- Shuts the gear case at a robot's elbow and carries the reducer that rolls the forearm.
- Datum: the forearm's axis and the housing's front face; x forward, mm.
- Housing: bore 208, 6 deep, in a face 254 across; eight M6 threads on a 234 circle, from 22.5°; a 6 mm locating pin on it, 45° below the right side.
- Reducer: seats at x 72, pilot 128, flange 170, sixteen M6 screws on a 152 circle.
- A motor pinion's end bearing, 28 × 7, from x -4 to 3, 87 right of the axis, placed within 0.05.
- Inside turns a wheel 132 across up to x -8, with a hub of 66 up to x 16.
- On top, a calibration block: seat 87 above the axis, two M5 at x 62, 12 each side.
- Loads: 1,600 N m tilting, 3,200 N m at the peak; 900 N m about the axis. Weight counts.
- Grease inside, splashes outside: liquid gasket seals the housing's joint, and an O-ring in the reducer's flange the other. 1,500 a year.

The cover is a bell: wide where it meets the housing, narrow at the reducer. Its outside narrows forward from the flange, so it draws from a steel die. So do the pads on top and on both sides: parallel to the draw, their flanks and the top one's seat would drag on the die, so they are cast with a lean of 2°. This widens the top pad from 38 mm at the reducer to 42 at the flange, and leaves 3 to 3.7 mm to mill off its seat. A core forms the inside, where the lug for the pinion's bearing makes an undercut. At 1,500 a year that pays, and A356 keeps it light.

A spigot 5 mm long with 0.04 of play centres it in the housing. The pin only sets its angle. At its peak, tilting loads the worst of the eight screws with 3,200 / (4 × 0.117) = 6.8 kN, only 15% under a preload of 8 kN, which presses the aluminium under an M6 head with 8,000 / 44 = 180 MPa. Friction at 0.15 passes 8 × 8,000 × 0.15 × 0.117 = 1,120 N m, against 900.

A lug on the inner wall reaches in to the pinion's bearing. Its seat and the reducer's are both held to 0.05 from the spigot, since they set how the gears mesh. Seats are cast with at least 3 mm of stock, but the spigot with 2.6 at its end and the flange under the screw heads with about 1.5, and milled, and the rest is painted as cast.

The part in FreeCAD (millimetres):

```python
"""Gear case cover. Here x is 160 more than in the brief: the housing's front face lies at CASE_FRONT."""

import math
import FreeCAD as App
import Part
from FreeCAD import Vector

FRONT, REAR, LEFT, UP = Vector(1, 0, 0), Vector(-1, 0, 0), Vector(0, 1, 0), Vector(0, 0, 1)
ORIGIN = Vector(0, 0, 0)
STOCK = 3  # on the cast faces that are machined
LEAN = math.tan(math.radians(2))  # the draft of the pads, which lie along the draw
LEAD_IN = 0.8
PLAY = 0.04  # a pilot is so much smaller than its seat
PAD_CORNER = 10
CASE_R = 127
CASE_FRONT = 160
COVER_RIM, COVER_FACE, COVER_NOSE_R, COVER_CIRCLE_R, COVER_PILOT_D = 170, 232, 89, 117, 208
REAR_CENTRES = 87
BEARING_OUTSIDE, BEARING_WIDTH = 28, 7  # 6902
REDUCER_PILOT_D = 128
REGISTER = 5  # the length of the spigot
R_ZERO_SEAT = 87
# Where the seams of the turned solids lie: under a side pad, or under the top pad
SIDE_SEAM = Vector(0, -1, -0.1).normalize()
TOP_SEAM = Vector(0, 0.1, 1).normalize()


def outline(corners, u_dir, v_dir, origin=ORIGIN):
    """A closed wire from corners (u, v) or (u, v, radius)."""
    points, runs = [origin + u_dir * c[0] + v_dir * c[1] for c in corners], []
    for i, (corner, p) in enumerate(zip(corners, points)):
        if len(corner) == 2:
            runs.append([p])
            continue
        back = (points[i - 1] - p).normalize()
        on = (points[(i + 1) % len(points)] - p).normalize()
        half = back.getAngle(on) / 2
        reach, rise = corner[2] / math.tan(half), corner[2] / math.sin(half) - corner[2]
        runs.append([p + back * reach, p + (back + on).normalize() * rise, p + on * reach])
    edges = []
    for a, b in zip(runs, runs[1:] + runs[:1]):
        if len(a) == 3:
            edges.append(Part.Arc(*a).toShape())
        if (a[-1] - b[0]).Length > 1e-6:
            edges.append(Part.LineSegment(a[-1], b[0]).toShape())
    return Part.Wire(edges)


def circle_of(x, r, angles):
    return [Vector(x, r * math.cos(math.radians(a)), r * math.sin(math.radians(a))) for a in angles]


def evenly(count, start=0):
    return [start + 360 / count * i for i in range(count)]


def spun(profile, centre=ORIGIN, way=FRONT, seam=SIDE_SEAM):
    """A solid of revolution from corners (radius, along the axis)."""
    return Part.Face(outline(profile, seam, way, centre)).revolve(centre, way, 360)


def oblong(u, v, width, height, r=2):
    return [(u + a * width / 2, v + b * height / 2, r) for a, b in [(-1, -1), (1, -1), (1, 1), (-1, 1)]]


def seat(way, at, d, depth):
    """A bore H7 with a lead-in."""
    r = d / 2
    return spun([(0, -depth), (r, -depth), (r, -LEAD_IN), (r + LEAD_IN, 0), (0, 0)], at, way)


def holes(way, points, d, depth):
    return [Part.makeCylinder(d / 2, depth, p, way * -1) for p in points]


def spot_faces(way, points, d, above):
    return [Part.makeCylinder(d / 2, above, p, way) for p in points]


def drafted_pad(half, ridge):
    """A pad on top, from the corners (x, z) of its ridge. It is half to each side at its front end, and widens rearward by the draft."""
    rows = [(x, top, half + LEAN * (ridge[-1][0] - x)) for x, top in ridge]
    sections = [outline([(-w, 78), (w, 78), (w, top, 2), (-w, top, 2)], LEFT, UP, Vector(x, 0, 0)) for x, top, w in rows]
    # The top with its two rounded edges
    crests = [Part.Wire(section.Edges[2:5]) for section in sections]
    faces = Part.makeLoft(crests, False, True).Faces
    faces += [Part.Face(sections[0]), Part.Face(sections[-1])]
    (x0, _, w0), (x1, _, w1) = rows[0], rows[-1]
    for s in (-1, 1):
        side = [Vector(x0, s * w0, 78)] + [Vector(x, s * w, top - 2) for x, top, w in rows] + [Vector(x1, s * w1, 78)]
        faces.append(Part.Face(Part.makePolygon(side + side[:1])))
    base = [Vector(x0, -w0, 78), Vector(x0, w0, 78), Vector(x1, w1, 78), Vector(x1, -w1, 78)]
    faces.append(Part.Face(Part.makePolygon(base + base[:1])))
    shell = Part.makeShell(faces)
    shell.sewShape()
    return Part.makeSolid(shell)


def cover_skin():
    rear = CASE_FRONT - REGISTER - STOCK
    # The body and the nose meet where the rounding of 40 ends.
    slope = math.atan2(101 - (COVER_NOSE_R + 1), 212 - 196)
    reach = 40 * math.tan((slope - math.atan2(108 - 101, 196 - (COVER_RIM + 1))) / 2)
    joint_r, joint_x = 101 - reach * math.sin(slope), 196 + reach * math.cos(slope)
    body = spun([(0, rear), (106, rear), (107, CASE_FRONT - STOCK), (CASE_R, CASE_FRONT - STOCK), (CASE_R - 0.5, COVER_RIM, 2),
                 (108, COVER_RIM + 1, 4), (101, 196, 40), (joint_r, joint_x), (0, joint_x)])
    nose = spun([(0, joint_x), (joint_r, joint_x), (COVER_NOSE_R + 1, 212, 12), (COVER_NOSE_R, COVER_FACE + STOCK),
                 (0, COVER_FACE + STOCK)], seam=TOP_SEAM)
    front, top = COVER_FACE + 1, R_ZERO_SEAT + STOCK
    top_pad = drafted_pad(19, [(165, 109), (206, 98), (212, top + LEAN * (front - 212)), (front, top)])
    side_pad = drafted_pad(16, [(165, 113), (200, 104), (204, 90)])
    side_pads = [side_pad.rotated(ORIGIN, FRONT, a) for a in (-90, 90)]
    return body.multiFuse([nose, top_pad] + side_pads).removeSplitter()


def cover_room():
    throat = REDUCER_PILOT_D / 2 - STOCK
    room = spun([(0, 130), (96, 130), (95, 172, 10), (88, 194, 20), (76, 214, 6), (throat, 215, 3), (throat, COVER_FACE + 25), (0, COVER_FACE + 25)])
    # A lug carries the nose of the R pinion.
    start = CASE_FRONT - REGISTER - STOCK
    lug = Part.Face(outline(oblong(-REAR_CENTRES - 10, 0, 60, 40, 19), LEFT, UP, Vector(start, 0, 0))).extrude(FRONT * (170 - start))
    return room.cut(lug)


R_NOSE_SEAT = Vector(CASE_FRONT - REGISTER, -REAR_CENTRES, 0)
FACE_CENTRE = Vector(COVER_FACE, 0, 0)
COVER_BOLTS = circle_of(COVER_RIM - 1, COVER_CIRCLE_R, evenly(8, 22.5))  # M6
R_CASE_BOLTS = circle_of(COVER_FACE, 76, evenly(16))  # M6
R_ZERO_BOLTS = [Vector(222, -12, R_ZERO_SEAT), Vector(222, 12, R_ZERO_SEAT)]  # M5
COVER_DOWEL = circle_of(CASE_FRONT, COVER_CIRCLE_R, [225])

# A shoulder, and the pilot that stands on it
pilot_r = (COVER_PILOT_D - PLAY) / 2
spigot = spun([(pilot_r, 0), (CASE_R + 3, 0), (CASE_R + 3, REGISTER + 1), (pilot_r - LEAD_IN - 1, REGISTER + 1), (pilot_r, REGISTER - LEAD_IN)],
              Vector(CASE_FRONT, 0, 0), REAR)
zero_pad = Part.Face(outline(oblong(226, 0, 24, 60, PAD_CORNER), FRONT, LEFT, Vector(0, 0, R_ZERO_SEAT))).extrude(UP * 6)

COVER_CUTS = [
    [Part.makeCylinder(110, STOCK + 1, Vector(CASE_FRONT - REGISTER, 0, 0), REAR)],
    [spigot],
    [seat(REAR, R_NOSE_SEAT, BEARING_OUTSIDE, BEARING_WIDTH + 2)],
    holes(REAR, COVER_DOWEL, 6, COVER_RIM + 2 - CASE_FRONT),
    [Part.makeCylinder(100, STOCK + 1, FACE_CENTRE, FRONT)],
    [seat(FRONT, FACE_CENTRE, REDUCER_PILOT_D, 20)],
    # The threads, and the core holes that go deeper
    holes(FRONT, R_CASE_BOLTS, 6, 11),
    holes(FRONT, R_CASE_BOLTS, 5, 13),
    spot_faces(FRONT, COVER_BOLTS, 11, 4),
    holes(FRONT, COVER_BOLTS, 6.6, COVER_RIM - CASE_FRONT),
    [zero_pad],
    holes(UP, R_ZERO_BOLTS, 5, 10),
    holes(UP, R_ZERO_BOLTS, 4.2, 12)]

cover = cover_skin().cut(cover_room())
for tools in COVER_CUTS:
    cover = cover.cut(tools)

result = cover.removeSplitter()
Part.show(result)
```
